Needed: 4,000 flat connecting pieces a year for the centring linkage of a small gripper. Each joins a jaw's 3.18 mm drive pin, taken as the datum, to a 2.5 mm needle roller 14.0 mm away, and carries up to 86 N in pull or push while it swings through 4°. The space for it is 1.75 mm high, between the rocking lever that holds the roller and the jaw's back. The axis of a hub of 2.25 mm radius passes 4.64 mm from the line between the two pins' axes, near the roller, and the pocket's wall comes within 2.4 mm of the roller's axis and 3.6 mm of the drive pin's. The piece is laid over the roller first; the drive pin then enters from the jaw's side. Play at each pin adds to the centring error and should be about 0.01 mm.

The piece is thin and flat, and both holes wear against hardened pins. It is laser cut from hard spring-steel strip 1.52 mm thick, which leaves about 0.2 mm of the height free. A laser edge isn't accurate enough for the pins, so both holes are drilled and reamed in one jig, 0.01 mm over their pins and 14 mm apart.

The ends are round, with radii of 2.8 mm at the drive pin and 2.2 mm at the roller, joined by straight edges. That keeps the piece inside the pocket and 0.1 mm off the passing hub. The small end is the weakest place: 86 N over about 2.8 mm² is 31 MPa, so strength doesn't ask for more width.

Each hole has a 0.3 mm lead-in on the side where its pin enters, which means opposite faces.

The model, in CadQuery:

```python
"""Link. The drive pin's eye is at the origin."""

from math import sqrt
import cadquery as cq

SLIP = 0.01
PIN_D = 3.18
ARM_PIN_D = 2.5
LINK_L, LINK_T, EYE_R, BIG_EYE_R, EYE_LEAD = 14.0, 1.52, 2.2, 2.8, 0.3


def tapered(big, small, apart):
    """The outline round a circle at the origin and a smaller one along +x."""
    lean = (big - small) / apart
    rise = sqrt(1 - lean * lean)
    ax, ay = big * lean, big * rise
    bx, by = apart + small * lean, small * rise
    return (
        cq.Workplane("XY")
        .moveTo(ax, ay)
        .lineTo(bx, by)
        .threePointArc((apart + small, 0), (bx, -by))
        .lineTo(ax, -ay)
        .threePointArc((-big, 0), (ax, ay))
        .close()
    )


link = (
    tapered(BIG_EYE_R, EYE_R, LINK_L)
    .extrude(LINK_T)
    .faces(">Z")
    .workplane(origin=(0, 0, LINK_T))
    .cskHole(PIN_D + SLIP, PIN_D + 2 * EYE_LEAD, 90)
    .faces("<Z")
    .workplane(origin=(LINK_L, 0, 0))
    .cskHole(ARM_PIN_D + SLIP, ARM_PIN_D + 2 * EYE_LEAD, 90)
)

result = link
```
